- Two upright rods guide a mower's deck as it rises and falls 200 mm, and hold it against a rearward pull.
- Datum: the deck's top face. The rod stands in a steel flange with a 19.95 mm bore, from 22 mm below the datum, where it ends in a shoulder, to 13.5 mm above.
- It runs in a self-aligning linear ball bushing, 20 × 32 × 45 mm, fixed to the frame. The bushing's middle is 104 mm above the datum with the deck at its highest, and 304 mm with it at its lowest.
- The bushing's housing ends 331 mm above the datum at the lowest position. If the lift fails, the rod must stop the deck within 15 mm below that.
- Worst pull: 1.9 kN per rod, at the highest position.
- Grass, dust and rain; 1,000 a year.

Balls roll on this rod, so its surface must be hard: induction-hardened shaft, ground, with 10 µm of hard chrome against rust. It is ground to 19.97 mm, and the chrome brings it to 19.99, within h6.

Bending is worst with the deck up. The pull acts 91 mm above the flange's mouth, so 1.9 kN × 91 mm = 173 N m, and over 782 mm³ that is about 220 MPa. I don't want a weld at that section, and hardened shaft doesn't weld well anyway. The foot is therefore a plain end, chamfered 1 mm, pressed 35.5 mm deep into the flange with 0.04 mm of interference.

The full diameter ends 338 mm above the deck, at a shoulder for an M16 flange nut. At the lowest cut the nut stands 7 mm above the housing, clear in normal use, and it catches the deck if the lift lets go. A 13 mm relief lets the thread run out before the shoulder.

The part in OpenSCAD (millimetres):

```openscad
// Guide rod.

$fn = 96;

LEAD = 0.5;
ROD_D = 19.97;
ROD_L = 338;
ROD_THREAD = 24;
ROD_FOOT = 22;
ROD_RELIEF_D = 13;
ROD_RELIEF = 4;

module guide_rod() {
    rotate_extrude()
        polygon([
            [0, -ROD_FOOT],
            [ROD_D / 2 - 1, -ROD_FOOT],
            [ROD_D / 2, 1 - ROD_FOOT],
            [ROD_D / 2, ROD_L - LEAD],
            [ROD_D / 2 - LEAD, ROD_L],
            [ROD_RELIEF_D / 2, ROD_L],
            [ROD_RELIEF_D / 2, ROD_L + ROD_RELIEF],
            [8, ROD_L + ROD_RELIEF],
            [8, ROD_L + ROD_THREAD - 1.5],
            [6.5, ROD_L + ROD_THREAD],
            [0, ROD_L + ROD_THREAD]
        ]);
}

guide_rod();
```
